A rail-mounted terminal base needs one side closed, within 0.8 mm outside its carrier's face. X runs from the base's middle, Y from the rail face, depths inward from that face. The carrier offers 1.8 mm holes at (±21.4, 8.8), (±31.5, 28.5), (±31.5, 31.8), (±42.5, 12.4), (±42.5, 15.8) and (-22.4, -0.1), 1.3 mm studs at (-33, -0.3), (±5.3, 5.2), (22.4, -0.1) and (33, -0.1), and windows below (±27.4, 13.5) through a wall whose far side is 5.6 deep. Two 0.5 mm copper bridges have 0.9 mm holes at (±2.5, 4.9) and (±16.5, 3.55); contacts push the cover outward with 15 N. Current bars lie 1.1 deep and must stay put. Three earth leaves, 4.6 to 5.8 deep, need locking through 2.3 x 0.8 mm slots at (0, 1.2). A latch's wings need support at Y -2.55, X 21 to 43. Service reaches 80 °C; volume is 200,000 a year.

One moulding in flame-retardant PA6 can close the side and hold the loose metal, so the plate carries all the keepers on its inner face. It is 0.8 mm thick, the whole room.

Eleven pegs enter the carrier's holes. Their 1.6 mm bodies are clear, and three small ribs on each stand 0.1 mm tight on diameter and crush. Two hooks catch 5.7 mm deep, 0.1 mm past the wall, with 0.35 mm barbs. Countersinks over the studs leave room for heads formed flush.

Ribs 1 mm high stop 0.1 mm short of the bars. The bridges press on 0.98 mm pins, with a 0.6 mm rib between the two. A pointed blade, 1.5 x 0.6 mm and 6.8 mm long, passes through all three earth leaves. A ledge 1.5 mm wide carries the latch's wing. The thin plate will bow a little under the contacts, so its flatness needs a test at 80 °C.

CAD program (build123d, mm):

```python
"""Left cover."""

from build123d import *

def mirrored(half):
    return [*half, *[(-x, y) for x, y in reversed(half)]]


LENGTH = 90
WIDTH = 12
WALL = 0.8
PLAY = 0.1
END, SIDE = LENGTH / 2, WIDTH / 2 - WALL  # the seam between carrier and covers lies at SIDE
FLOOR, STEP, TOP = 12, 20.5, 36
BAY, RISER = 22.7, 34
STEP_ARC = [(END, 17), (41, 19.4), (RISER, STEP)]
SLOPE = [(RISER - 0.3, 33.2), (30, TOP)]
RIB_EDGE = [(BAY, 34), (20.6, 32), (20.4, 17), (19.8, FLOOR)]
COVER_EDGE = [(21.6, 24), (20.8, 17), RIB_EDGE[-1]]
CORNER_R = 0.5
HEEL, BACK, BACK_END = 20.7, -5.5, -3
HORN = [(-HEEL, BACK), (-19.6, BACK), (-18.9, -4.6), (-19.8, -1.5), (-19.8, 0), (-HEEL, 0)]
SLOT_L = 6
INNER, OUTER = 9.5, 16.5
SCREW_Z = 2.8
LIP = 1.2
SHANK = 6.8
HEAD_H = 1.5
CAGE_W = 4.6
CAGE_L = 4
CAGE_T = 0.8
WINDOW_W = CAGE_W - 2 * CAGE_T
BAR_T = 0.8
BAR_R = 1
BAR_W = 2.6
OPENING = 2.9
HEAD_Y = OPENING + BAR_T + SHANK
LIP_Y = HEAD_Y + HEAD_H + 2 * PLAY
LOW, HIGH = (38, 6.7), (27, TOP - LIP - LIP_Y)
POCKET = CAGE_L + 3 * PLAY
ENTRIES = [(LOW, END), (HIGH, RISER)]
WEB = WALL / 2
SPINE = 1.4
TONGUE, SHELF, UNDER = OPENING + BAR_T / 2, 3.1, 1.3
LOWER_KNEE, UPPER_KNEE, JOGGLE, DROP = 20.4, 19.6, 11.6, 23.9  # the slants between them run at 45 degrees
LOWER_PATH = [(LOW[0] + CAGE_L / 2, LOW[1] + TONGUE), (LOWER_KNEE + LOW[1] + TONGUE - UNDER, LOW[1] + TONGUE),
              (LOWER_KNEE, UNDER), (JOGGLE + SHELF - UNDER, UNDER), (JOGGLE, SHELF), (INNER - 2.5, SHELF)]
UPPER_PATH = [(HIGH[0] + CAGE_L / 2, HIGH[1] + TONGUE), (DROP, HIGH[1] + TONGUE),
              (DROP, SHELF + DROP - UPPER_KNEE), (UPPER_KNEE, SHELF), (OUTER - 1.5, SHELF)]
TAIL_X, TAIL_Z = 19.6, 3  # under the bay the lower bar is cut back: 1.7 from the long bridge, 3 along the seam to the rail
BAR_Z = SCREW_Z + BAR_W / 2
BRIDGE_T, BRIDGE_H, BRIDGE_R, LONG_Y, RIB, RIB_Y, FENCE_H = 0.5, 1.5, 0.3, 1.6, 0.6, 1.2, 1.6
FENCE_X = (INNER + OUTER) / 2
FENCE_Y = LONG_Y + BRIDGE_H + PLAY + RIB / 2
PAD_OUT = OUTER + SLOT_L / 2 - PLAY
SHORT_TOP = 7.3
SLIDE_Y = 8.3
FENCE_HALF = [(FENCE_X - 0.9, FENCE_Y), (FENCE_X, FENCE_Y + 0.9), (FENCE_X, SHORT_TOP)]
PIN_D, PIN_H, TIGHT = 0.9, 1, 0.08
SHORT_PINS, LONG_PINS = [(e * 2.5, 4.9) for e in (-1, 1)], [(e * OUTER, 3.55) for e in (-1, 1)]
RAIL_SLOT = 1.25
FOOT_W = 7
LOCK_L = 1.5
WING_T = 1.2
LATCH_END = 44
STEM_X = 21
LATCH_Y = -RAIL_SLOT - PLAY
WING_Y = LATCH_Y - WING_T
LEDGE, LEDGE_W = [(STEM_X, WING_Y), (STEM_X, -3.9), (LATCH_END - 1, -3.15), (LATCH_END - 1, WING_Y)], SIDE - FOOT_W / 2 - 2 * PLAY
STAY_X, STAY_Y = 22.4, -0.1  # a stud by the latch and a peg by the hook hold each cover against the contacts' thrust
STUDS = [(-33, -0.3), (-5.3, 5.2), (5.3, 5.2), (STAY_X, STAY_Y), (33, -0.1)]
STUD_HEAD = 2
SINK = 0.3
STUD_HOLE = STUD_HEAD - 2 * SINK
PEGS = [(e * x, y) for e in (1, -1) for x, y in [(21.4, 8.8), (31.5, 28.5), (31.5, 31.8), (42.5, 12.4), (42.5, 15.8)]] + [(-STAY_X, STAY_Y)]
PEG_D, PEG_L, PEG_RIBS, PEG_RIB_D, CRUSH = 1.8, 2.8, 3, 0.8, 0.1
TIE_X, TIE_Y, TIE_L, TIE_W = 23.8, 30.5, 6, 0.7
SNAP_X, SNAP_Y, SNAP_W, SNAP_T, BARB, SNAP_L = 27.4, {-1: 13.5, 1: 17.5}, 2.6, 0.7, 0.35, SIDE + WEB + PLAY
SNAP_TIP = SNAP_L + 4 * BARB
FRONT = Plane((0, 0, 0), x_dir=(1, 0, 0), z_dir=(0, 1, 0))


def shape(*outlines, r=0):
    with BuildSketch() as sketch:
        for outline in outlines:
            Polygon(*outline, align=None)
        if r:
            fillet(sketch.vertices(), r)
    return sketch.sketch


def rect(x, length, y0, y1):
    return [(x - length / 2, y0), (x + length / 2, y0), (x + length / 2, y1), (x - length / 2, y1)]


def band(path, t, r):
    """The edge view of a strip, bent along its middle line with inside radius r."""
    with BuildSketch() as sketch:
        with BuildLine():
            FilletPolyline(*path, radius=r + t / 2)
        trace(line_width=t)
    return sketch.sketch


def side_view(bay_edge):
    with BuildSketch() as sketch:
        with BuildLine():
            Polyline((0, 0), (HEEL, 0), (HEEL, BACK), (END, BACK_END), STEP_ARC[0])
            ThreePointArc(*STEP_ARC)
            Polyline(STEP_ARC[-1], *SLOPE, (BAY, TOP), *bay_edge, (0, FLOOR))
            mirror(about=Plane.YZ)
        make_face()
        fillet([v for v in sketch.vertices() if (round(abs(v.X), 1), round(v.Y)) in ((BAY, TOP), STEP_ARC[0], (END, BACK_END))], CORNER_R)
    return sketch.sketch


def pin(d, length):
    with BuildPart() as post:
        Cylinder(d / 2, length, align=(Align.CENTER, Align.CENTER, Align.MAX))
        chamfer(post.edges().sort_by(Axis.Z)[0], d / 5)
    return post.part


def ribbed_peg():
    """The body is clear of its hole, so that the ribs have room to crush and the cover to swell."""
    body, rib = pin(PEG_D - 2 * PLAY, PEG_L), pin(PEG_RIB_D, PEG_L - PEG_RIB_D / 2)
    with BuildPart() as peg:
        add(body)
        with PolarLocations((PEG_D + CRUSH - PEG_RIB_D) / 2, PEG_RIBS, start_angle=90):
            add(rib)
    return peg.part


def cover(side):
    """The cover of one side, its inner face on Z = 0 and looking down."""
    outline, peg, bridge_pin = side_view(COVER_EDGE) + shape(HORN), ribbed_peg(), pin(PIN_D + TIGHT, PIN_H)
    keepers = (band(LOWER_PATH, TIE_W, BAR_R) + band(UPPER_PATH, TIE_W, BAR_R)) & shape(rect(HIGH[0], 2 * (RISER - HIGH[0]), 0, STEP))
    ribs = [(keepers + mirror(keepers, Plane.YZ), SIDE - BAR_Z - PLAY),  # in the grooves, they keep the bars in place
            (Pos(0, RIB_Y) * Rectangle(2 * (TAIL_X - 2 * PLAY), RIB), SIDE - TAIL_Z - PLAY),
            (band(mirrored(FENCE_HALF[::-1]), RIB, BRIDGE_R), FENCE_H),  # between the bridges
            (shape(rect(0, 2 * PAD_OUT, SLIDE_Y, FLOOR)), BRIDGE_T)]  # the outer wall of the floor's slots
    with BuildPart() as plate:
        extrude(outline, WALL)
        chamfer(plate.faces().sort_by(Axis.Z)[-1].edges(), 2 * PLAY)
        with Locations(*[(x, y, WALL) for x, y in STUDS]):
            CounterSinkHole(STUD_HOLE / 2, STUD_HEAD / 2, counter_sink_angle=90)
        with Locations(*PEGS):
            add(peg)
        for (x, y), face in ENTRIES:  # the fourth side of each wire funnel
            rise = SIDE - SCREW_Z - WINDOW_W / 2
            with BuildSketch(FRONT.offset(y + OPENING / 2)):
                Polygon((x + POCKET / 2 + PLAY, rise), (x + POCKET / 2 + PLAY, 0), (face - 0.5, 0), align=None)
                mirror(about=Plane.YZ)
            extrude(amount=OPENING / 2 - PLAY, both=True)
        for rib, high in ribs:
            extrude(rib, high, dir=(0, 0, -1))
        with Locations(*SHORT_PINS, *LONG_PINS):
            add(bridge_pin)
        with BuildSketch():  # keys that brace the upper clamps' walls against the screwdriver's torque
            with Locations((TIE_X, TIE_Y), (-TIE_X, TIE_Y)):
                Rectangle(TIE_W, TIE_L)
        extrude(amount=-WALL)
        with BuildSketch():  # the ledge behind the latch
            Polygon(*LEDGE, align=None)
        extrude(amount=-LEDGE_W)
        with BuildSketch(Plane.YZ.offset(SNAP_X), Plane.YZ.offset(-SNAP_X)):
            with Locations((SNAP_Y[side], 0)):
                Polygon((0, 0), (-SNAP_T - PLAY, 0), (PLAY - SNAP_T, -SNAP_TIP), (0, -SNAP_TIP),
                        (BARB, -SNAP_L - 0.6), (BARB, -SNAP_L), (0, -SNAP_L), align=None)
        extrude(amount=SNAP_W / 2, both=True)
        if side < 0:  # the pointed blade through the earth foot
            with Locations((0, RIB_Y)):
                Box(LOCK_L, RIB, SIDE + SPINE + 2 * PLAY, align=(Align.CENTER, Align.CENTER, Align.MAX))
            chamfer(plate.edges(Select.LAST).group_by(Axis.Z)[0], 2 * PLAY)
    return plate.part


result = mirror(cover(-1), Plane.XY)
```
